Where a 20 mm piston rod leaves an air cylinder, this part guides and seals it and can be taken out from the front. Depths run inward from the end of the cap's pilot. The cap has a 35 mm bore to 6 mm, an M32 x 1.5 thread to 18.5 mm, and an air passage that starts at 19 mm and must stay open. Outward, the standard allows 21 mm. The part holds a bush, 20 x 26 x 20 mm, and a combined seal and wiper, 20 x 30 x 10.7 mm, whose retaining bead is 32.2 mm across and 2.2 mm wide, 7.6 mm from its inner end. The air pushes outward with 650 N at 10 bar, and the rod presses sideways with 250 N. Chips and dust lie outside; 400 are needed a year.

I put the bush inside and the seal outside, so that the wiper meets the dirt first. The tail ends 18 mm deep, 1 mm before the air passage. The bush fills its inner 20 mm. The seal's seat is open to the front, with a groove for the bead, so the seal snaps in without another part.

The 35 mm body centres the gland in the cap and has a groove for an O-ring, 32 x 1.5 mm. A relief, 3 mm long, lets the M32 thread run out before the shoulder. The thinnest wall, over the seal's bead groove, is 1.4 mm.

Four slots, 5 mm wide and 3 mm deep, take a spanner. They end 0.5 mm in front of the seal. Free-cutting steel keeps these thin walls sound and turns well; it is zinc plated against rust. Thread, body and bush seat are turned in one chucking, which keeps the rod in line with the cap.

The model, in CadQuery:

```python
"""Gland. The end of the cap's pilot is z = 0, and z runs outward, so the brief's depths are negative here."""

import cadquery as cq

SLIP = 0.06  # taken off a shaft that slides in its bore
EDGE, SMALL_EDGE = 0.5, 0.3  # broken edges and small lead-ins
LEAD_IN = (1.5, 0.5)  # length and depth of a lead-in that a seal passes
GROOVE_DEPTH, GROOVE_WIDTH = 1.2, 2  # groove for an O-ring of 1.5 cord
FRONT_PILOT = 6
GLAND_D = 35
GLAND_NOSE = 27 - FRONT_PILOT  # ISO 15552 L2
GLAND_SEAT, GLAND_TAIL = 6, 18
GLAND_THREAD = 32
GLAND_RELIEF_D, GLAND_RELIEF = 29.8, 3
GLAND_GROOVE_AT = 3.2
GLAND_BORE = 20.6
GLAND_SLOTS, GLAND_SLOT_WIDTH, GLAND_SLOT_DEPTH = 4, 5, 3
BUSH_OD, BUSH_LENGTH = 26, 20
ROD_SEAL_OD = 30
ROD_SEAL_FLOOR, ROD_SEAL_PLAY = 6.5, 0.3  # the seal lies behind the spanner slots
ROD_SEAL_AT = ROD_SEAL_FLOOR + ROD_SEAL_PLAY
BEAD_D, BEAD_WIDTH, BEAD_AT = 32.2, 2.2, 7.6  # retaining bead of the rod seal, from its inner end


def turned(*outline):
    """Round piece, from the (diameter, z) corners of its half section."""
    return (
        cq.Workplane("XZ")
        .polyline([(d / 2, z) for d, z in outline])
        .close()
        .revolve(360, (0, 0, 0), (0, 1, 0))
    )


def ring(inner, outer, z0, z1):
    """Plain ring or groove."""
    return turned((inner, z0), (outer, z0), (outer, z1), (inner, z1))


body, neck, bead = GLAND_D - SLIP, -GLAND_SEAT - GLAND_RELIEF, ROD_SEAL_AT + BEAD_AT
gland = turned(
    (0, -GLAND_TAIL),
    (GLAND_THREAD - 2, -GLAND_TAIL),
    (GLAND_THREAD, 1 - GLAND_TAIL),
    (GLAND_THREAD, neck),
    (GLAND_RELIEF_D, neck),
    (GLAND_RELIEF_D, -GLAND_SEAT),
    (body - 2 * SMALL_EDGE, -GLAND_SEAT),
    (body, SMALL_EDGE - GLAND_SEAT),
    (body, GLAND_NOSE - EDGE),
    (body - 2 * EDGE, GLAND_NOSE),
    (0, GLAND_NOSE),
)
gland = gland.cut(
    ring(GLAND_D - 2 * GROOVE_DEPTH, GLAND_D, -GLAND_GROOVE_AT - GROOVE_WIDTH / 2, -GLAND_GROOVE_AT + GROOVE_WIDTH / 2)
)

# seats for the bush and the rod seal
seats = turned(
    (0, -GLAND_TAIL),
    (BUSH_OD + 2 * EDGE, -GLAND_TAIL),
    (BUSH_OD, EDGE - GLAND_TAIL),
    (BUSH_OD, BUSH_LENGTH - GLAND_TAIL),
    (GLAND_BORE, BUSH_LENGTH - GLAND_TAIL),
    (GLAND_BORE, ROD_SEAL_FLOOR),
    (ROD_SEAL_OD, ROD_SEAL_FLOOR),
    (ROD_SEAL_OD, GLAND_NOSE - LEAD_IN[0]),
    (ROD_SEAL_OD + 2 * LEAD_IN[1], GLAND_NOSE),
    (0, GLAND_NOSE),
)
gland = gland.cut(seats).cut(ring(0, BEAD_D, bead, bead + BEAD_WIDTH))

# spanner slots
slots = (
    cq.Workplane("XY", origin=(0, 0, GLAND_NOSE))
    .polarArray(GLAND_D / 2, 0, 360, GLAND_SLOTS)
    .rect(GLAND_D / 2, GLAND_SLOT_WIDTH)
    .extrude(-GLAND_SLOT_DEPTH)
)

result = gland.cut(slots)
```
